- Closes a valve stack, feeds it air and bolts it to a plate; 20,000 a year.
- Datum: x from port face, z from plate, y from mid-width; stations start at y 10.
- Gasket lines there, (x, z): supply (34–73, 2–26) less exhaust B (46–65, 10–26); exhaust A (19–34, 8–26) plus (26.5–34, 26–31); wireway (73–108, 8–26). The exhausts must join.
- 15 mm cartridges, 15.55 mm in front of the U-pin, enter at y 0: supply z 12.3, exhaust z 31.3. A U-pin drops in at x 11.
- Three 4.5 mm rods end at y 0.5, at (21.3, 4), (65, 31), (105, 4), each pulled to 750 N by an M3 screw.
- Cover at z 44.8, M3 screws at x 20.5 and 73.5.
- A 7.2 mm station boss enters at x 58.5, y 12; a 7.5 mm station socket lies at x 21.5, y 8; z 27.8–34.5.
- Above z 34.5 the first valve swells to y 9.35 round its screw, 6.2 mm wide at x 58.5.
- M5 bolts: x 5 and 105, y −15.
- 10 bar test; hosing; moving gantry.

The two exhausts lie on either side of a supply passage, so they have to meet above it. A chamber 8.3 mm deep, open to the cover, joins them through a well down to each.

PBT with 30% glass is light for the gantry and doesn't rust. Injection moulding forms the passages directly: they are cored 17.5 mm deep from the station face and leave a 2.5 mm outer wall.

The supply's floor would span 35.8 mm under 10 bar. A rib at x 52 to 54.5 ties it to the wall above.

Each cartridge seat starts at 15.8 mm and narrows to 15 mm behind the U-pin's slot, so the O-ring passes the slot without being cut and is squeezed only at the end.

The rod screws seat at y −5 and clamp 4 mm of resin. A boss at x 21.5 and a socket at x 58.5 interlock with the first station. The foot is 12 mm high, with two 5.3 mm holes.

CAD program (FreeCAD, mm):

```python
"""End block."""

import math

import FreeCAD as App
import Part
from FreeCAD import Vector

LENGTH = 110
PITCH = 16
DRAFT, WALL, EDGE_R = 0.5, 2.5, 0.5
M3_CLEAR, HEAD_BORE = 3.4, 6.4
INSERT_D, INSERT_L, TIP_ROOM = 4, 5, 0.9  # holes for knurled M3 inserts
RODS = [(21.3, 4), (65, 31), (105, 4)]
ROD_HOLE = 4.8
ROD_SEAT = 5
ROD_FLOOR = 9
GROOVE_W = 1.5
GROOVE_H = 1.2
LAND = 1.6
EXHAUST_A = [(19, 8), (34, 8), (34, 31), (26.5, 31), (26.5, 26), (19, 26)]
SUPPLY = [(34, 2), (73, 2), (73, 26), (65, 26), (65, 10), (46, 10), (46, 26), (34, 26)]
EXHAUST_B = [(46, 10), (65, 10), (65, 26), (46, 26)]
ROOF = EXHAUST_B[2][1] - LAND
DECK = 34.5
PORT_X = 40
PORT_PITCH = 6
EA_X, A_X = [PORT_X + k * PORT_PITCH for k in (-2, -1)]
MOUNT_Y = 6
MOUNTS = [(21.5, MOUNT_Y), (58.5, -MOUNT_Y)]
BOSS_R, BOSS_Z, BOSS_PLAY = 3.6, 27.8, 0.15  # the boss is a spigot for the first station's socket
MAIN = (10, 15, 15, 6.2, 21)
MAIN_Z = (12.3, 31.3)
SEAT_L = 17.5
SEAT_STEP, SEAT_CONE = 0.3, (12.3, 13.3)  # the ring passes mouth and U-pin slot freely, and is squeezed by a cone behind them
CLIP_X, CLIP_SLOT = 11, 1.4
CLIP_WIRE, CLIP_BITE, CLIP_MOUTH, CLIP_TAIL = 1.2, 1, 2.1, 5.5  # the legs end this far below the lower port's axis
END_W, END_H, END_R, PAD_Z = 20, 44, 0.8, 44.8
FOOT_W, FOOT_H, FOOT_HOLE, FOOT_INSET = 10, 12, 5.3, 5  # M5 bolts, 1.5 N m at most
ROD_POCKET = (100.8, 108.6, 0.85, 7.5)
CLIP_WINDOWS, MARK_DEPTH = [(16.4, 27.4), (35.2, 40)], 0.3
DIMPLE, DIMPLE_D, DIMPLE_EYE = (74.7, 30), 6.2, 2.8
PANEL = (60.4, 68.9, 16, 21.2)
MAIN_DUCT, FLOOR_RIB = (11, 8), (52, 54.5, 2, 10)  # the rib ties the supply gallery's floor
CROSSOVER, CROSSOVER_Z, WELLS = (26, 68, -5.7, 5.7), 36.5, [(26, 32.4), (47.6, 60)]
END_CORING = [(36, 44.5, 27.6, 34), (69.8, 76, 27.6, 36.5), (78, 92, 27.6, 41.5), (94, 107.5, 27.6, 41.5), (74.6, 89.5, 9.6, ROOF),
              (91.5, 106.4, 9.6, ROOF), (75, 82, 2.5, 6), (84, 91, 2.5, 6), (93, 99, 2.5, 6)]
PAD_CORING = [((x0, x1, y, y + 4), depth) for x0, x1, depth in ((13.8, 21, 4.5), (19, 22.2, 8.5), (71.8, 76.5, 6.5))
              for y in (-7.5, 3.5)]  # shallow over the cartridge's seat, running into the deeper pocket
SOLE_CORING = [((25.5, 33, -8.5, 6), 6.3), ((1.5, 16.8, -8, 8), 2.8), ((2, 8.5, -10.8, -7.4), 7)]
FRONT_CORING, FRONT_CORING_Y, FRONT_CORING_D = [(21.8, 17), (40.3, 8.5)], 6, 4  # height and depth
FOOT_CORING = [(10, 16)] + [(27 + 12 * k, 37 + 12 * k) for k in range(6)]
COVER_X = (9.5, 83.5)
COVER_SCREWS = (20.5, 73.5)
RELIEF_W = 6.8
RELIEF_H = 1
SLOPE = math.tan(math.radians(DRAFT))
X_DIR, Y_DIR = Vector(1, 0, 0), Vector(0, 1, 0)


def level(z):
    return App.Placement(Vector(0, 0, z), App.Rotation())


def side(y):
    """Profiles in (x, z); positive depths go toward -y."""
    return App.Placement(Vector(0, y, 0), App.Rotation(X_DIR, 90))


def span(u0, u1, v0, v1):
    """A rectangle given by its edges."""
    return [(u0, v0), (u1, v0), (u1, v1), (u0, v1)]


def around(u0, u1, v0, v1):
    """The line of the bead that seals an opening."""
    return span(u0 - LAND, u1 + LAND, v0 - LAND, v1 + LAND)


def corners(points):
    """Each corner of a right-angled outline, the directions in and out, and 1 if convex or -1 if not."""
    points = [Vector(*p) for p in points]
    found = []
    for k, p in enumerate(points):
        a = (p - points[k - 1]).normalize()
        b = (points[(k + 1) % len(points)] - p).normalize()
        found.append((p, a, b, 1 if a.cross(b).z > 0 else -1))
    return found


def cell(points, grow):
    """A right-angled outline moved outward."""
    return [p + (a - b) * (turn * grow) for p, a, b, turn in corners(points)]


def outline(points, r=0, inset=0):
    """A wire with rounded corners, moved inward by inset."""
    arcs = []
    for p, a, b, turn in corners(cell(points, -inset)):
        size = r - turn * inset if r else 0
        middle = p + (b - a) * (size * (1 - math.sqrt(0.5)))
        arcs.append((p - a * size, middle, p + b * size))
    edges = []
    for k, (start, middle, end) in enumerate(arcs):
        if r:
            edges.append(Part.Arc(start, middle, end).toShape())
        edges.append(Part.LineSegment(end, arcs[(k + 1) % len(arcs)][0]).toShape())
    return Part.Wire(edges)


def prism(plane, points, r, depth, taper=0):
    """A straight or drafted prism on a plane."""
    base = outline(points, r)
    if taper:
        end = outline(points, r, abs(depth) * math.tan(math.radians(taper)))
        end.translate(Vector(0, 0, depth))
        solid = Part.makeLoft([base, end], True, True)
    else:
        solid = Part.Face(base).extrude(Vector(0, 0, depth))
    solid.Placement = plane
    return solid


def bead(loop, width, depth):
    outer = prism(level(PAD_Z), cell(loop, width / 2), EDGE_R + width / 2, depth)
    return outer.cut(prism(level(PAD_Z), cell(loop, -width / 2), EDGE_R, depth))


def insert_hole(x):
    return [Part.makeCylinder(d / 2, depth, Vector(x, 0, PAD_Z - depth))
            for d, depth in ((INSERT_D, INSERT_L), (M3_CLEAR, INSERT_L + TIP_ROOM))]


def relief(x, y):
    """The hollow in a flank that clears the neighbour's screw."""
    top = RELIEF_W / 2 - RELIEF_H / math.tan(math.radians(50))
    points = [Vector(x - RELIEF_W / 2, y, DECK), Vector(x - top, y - RELIEF_H, DECK),
              Vector(x + top, y - RELIEF_H, DECK), Vector(x + RELIEF_W / 2, y, DECK)]
    return Part.Face(Part.makePolygon(points + points[:1])).extrude(Vector(0, 0, PAD_Z - DECK))


def clip_reach(cartridge):
    """From a cartridge's axis to the middle of a U-pin's leg."""
    return cartridge[1] / 2 - CLIP_BITE + CLIP_WIRE / 2


def cartridge_seat(cartridge):
    seal, guide = cartridge[1] / 2, cartridge[1] / 2 + SEAT_STEP
    points = [Vector(x, 0, r) for r, x in ((0, 0), (guide + 0.11, 0), (guide, SEAT_CONE[0]), (seal, SEAT_CONE[1]),
                                           (seal, SEAT_L), (0, SEAT_L))]
    return Part.Face(Part.makePolygon(points + points[:1])).revolve(Vector(0, 0, 0), X_DIR, 360)


def clip_slot(cartridge, top, bottom):
    reach = clip_reach(cartridge) + CLIP_MOUTH / 2
    mouth = span(CLIP_X - CLIP_MOUTH / 2, CLIP_X + CLIP_MOUTH / 2, -reach, reach)
    return prism(level(top), mouth, 0, bottom - top, DRAFT)


def end_crossover():
    """All that opens into an end block's top: the chamber that ties the two exhausts, inserts and U-pin slot."""
    chamber = [prism(level(PAD_Z), span(*CROSSOVER), 1, CROSSOVER_Z - PAD_Z, DRAFT)]
    for x0, x1 in WELLS:
        well = span(x0 + 0.3, x1 - 0.3, CROSSOVER[2] + 0.3, CROSSOVER[3] - 0.3)
        chamber.append(prism(level(CROSSOVER_Z), well, 1, ROOF - 0.5 - CROSSOVER_Z, DRAFT))
    chamber.append(bead(around(*CROSSOVER), GROOVE_W, -GROOVE_H))
    for pocket, depth in PAD_CORING:
        chamber.append(prism(level(PAD_Z), span(*pocket), 0.8, -depth, DRAFT))
    for x in COVER_SCREWS:
        chamber += insert_hole(x)
    chamber.append(clip_slot(MAIN, PAD_Z, MAIN_Z[0] - CLIP_TAIL))
    return chamber


def duct_outline(x, z, width, height):
    r, c = height / 2, (width - height) / 2
    return Part.Wire([
        Part.LineSegment(Vector(x, -c, z - r), Vector(x, c, z - r)).toShape(),
        Part.Arc(Vector(x, c, z - r), Vector(x, c + r, z), Vector(x, c, z + r)).toShape(),
        Part.LineSegment(Vector(x, c, z + r), Vector(x, -c, z + r)).toShape(),
        Part.Arc(Vector(x, -c, z + r), Vector(x, -c - r, z), Vector(x, -c, z - r)).toShape(),
    ])


def end_ports():
    """Supply below, exhaust above."""
    ports = []
    for z, x in zip(MAIN_Z, (A_X + LAND + 1, EA_X)):
        ports.append(cartridge_seat(MAIN).translated(Vector(0, 0, z)))
        inset = (x - SEAT_L) * SLOPE
        ports.append(Part.makeLoft([duct_outline(SEAT_L, z, *MAIN_DUCT),
                                    duct_outline(x, z, *[size - 2 * inset for size in MAIN_DUCT])], True, True))
    for z, depth in FRONT_CORING:
        for y in (-FRONT_CORING_Y, FRONT_CORING_Y):
            ports.append(Part.makeCone(FRONT_CORING_D / 2, FRONT_CORING_D / 2 - 0.2, depth, Vector(0, y, z), X_DIR))
    return ports


def foot_hollows():
    middle = -(END_W + FOOT_W) / 2
    hollows = []
    for x0, x1 in FOOT_CORING:
        pocket = span(x0, x1, middle - FOOT_W / 2 + WALL, -END_W / 2 - 0.5)
        hollows.append(prism(level(0), pocket, 1, FOOT_H - WALL, DRAFT))
    for pocket, depth in SOLE_CORING:
        hollows.append(prism(level(0), span(*pocket), 1, depth, DRAFT))
    for x in (FOOT_INSET, LENGTH - FOOT_INSET):
        hollows.append(Part.makeCone(FOOT_HOLE / 2 + 0.2, FOOT_HOLE / 2, FOOT_H, Vector(x, middle, 0)))
    return hollows


def screw_wells():
    y, depth = -END_W / 2 - FOOT_W, FOOT_W + ROD_SEAT
    wells = [Part.makeCone(HEAD_BORE / 2, HEAD_BORE / 2 - depth * SLOPE, depth, Vector(x, y, z), Y_DIR)
             for x, z in RODS[:2]]
    wells.append(prism(side(y), span(*ROD_POCKET), 1.2, -depth, DRAFT))
    return wells


boss_x = MOUNTS[0][0]
socket_x = MOUNTS[1][0]

half = END_W / 2
toe = -half - FOOT_W

# The end face and the top of the foot are drafted toward -y
section = [Vector(0, y, z) for y, z in ((toe, 0), (half, 0), (half, END_H), (-half, END_H), (-half, FOOT_H),
                                        (toe, FOOT_H - FOOT_W * SLOPE))]
block = Part.Face(Part.makePolygon(section + section[:1])).extrude(Vector(LENGTH + 1, 0, 0))
trim = [Vector(LENGTH + SLOPE, half + 1, -1), Vector(LENGTH - (half + 1 - toe) * SLOPE, toe - 1, -1),
        Vector(LENGTH + 2, toe - 1, -1), Vector(LENGTH + 2, half + 1, -1)]
block = block.cut(Part.Face(Part.makePolygon(trim + trim[:1])).extrude(Vector(0, 0, END_H + 2))).removeSplitter()


def is_rounded(edge):
    """All but the edges of the sole and the joint face, and the inner corner over the foot."""
    c = edge.CenterOfMass
    inner = abs(c.y + half) < 0.01 and abs(c.z - FOOT_H) < 0.01
    return c.y < half - 1 and c.z > 1 and not inner


block = block.makeFillet(END_R, [e for e in block.Edges if is_rounded(e)])
pad = Part.makeBox(COVER_X[1] - COVER_X[0], END_W, PAD_Z - END_H + 1, Vector(COVER_X[0], -half, END_H - 1))
boss = Part.makeCylinder(BOSS_R, DECK - BOSS_Z, Vector(boss_x, half - PITCH / 2 + MOUNT_Y, BOSS_Z))
block = block.fuse(pad).removeSplitter().fuse(boss).removeSplitter()

# Blind ends of the galleries, and coring
depth = END_W - WALL
supply = prism(side(half), cell(SUPPLY, -LAND), 0.8, depth, DRAFT)
supply = supply.cut(prism(side(half), span(*FLOOR_RIB), 0, depth, -DRAFT))
exhaust = span(EXHAUST_A[0][0] + LAND + 0.2, A_X - LAND - 0.2, MAIN_Z[0] + MAIN_DUCT[1] / 2 + 2, ROOF - 0.2)
galleries = [supply]
for points in [cell(EXHAUST_B, -LAND), exhaust] + [span(*pocket) for pocket in END_CORING]:
    galleries.append(prism(side(half), points, 0.8, depth, DRAFT))
block = block.cut(galleries)
block = block.cut(prism(side(half), cell(EXHAUST_A, -LAND), 0.8, WALL))

socket = Part.makeCylinder(BOSS_R + BOSS_PLAY, DECK - BOSS_Z + 2 * BOSS_PLAY,
                           Vector(socket_x, half + PITCH / 2 - MOUNT_Y, BOSS_Z - BOSS_PLAY))
block = block.cut(socket)
block = block.cut(relief(socket_x, half))

# Tie rods and their screws
rod_l = END_W - ROD_FLOOR
rod_r = ROD_HOLE / 2 + 0.05
block = block.cut([Part.makeCone(rod_r, rod_r - rod_l * SLOPE, rod_l, Vector(x, half, z), -Y_DIR) for x, z in RODS])
block = block.cut([Part.makeCylinder(M3_CLEAR / 2, ROD_FLOOR - ROD_SEAT, Vector(x, ROD_SEAT - half, z), Y_DIR)
                   for x, z in RODS])

# Outer face: windows onto the U-pin, sunk panel and dimple
clip_span = (CLIP_X - CLIP_SLOT / 2, CLIP_X + CLIP_SLOT / 2)
block = block.cut([prism(side(-half), span(*clip_span, z0, z1), 0, -WALL + 0.2) for z0, z1 in CLIP_WINDOWS])
dimple = Vector(DIMPLE[0], -half, DIMPLE[1])
block = block.cut([
    prism(side(-half), span(*clip_span, CLIP_WINDOWS[0][1], CLIP_WINDOWS[1][0]), 0, -MARK_DEPTH),
    prism(side(-half), span(*PANEL), 0, -MARK_DEPTH),
    Part.makeCylinder(DIMPLE_D / 2, MARK_DEPTH, dimple, Y_DIR),
])
block = block.cut(Part.makeCylinder(DIMPLE_EYE / 2, 2 * MARK_DEPTH, dimple, Y_DIR))

for hollows in (screw_wells(), end_ports(), end_crossover(), foot_hollows()):
    for hollow in hollows:
        block = block.cut(hollow)

result = block.removeSplitter()
Part.show(result)
```
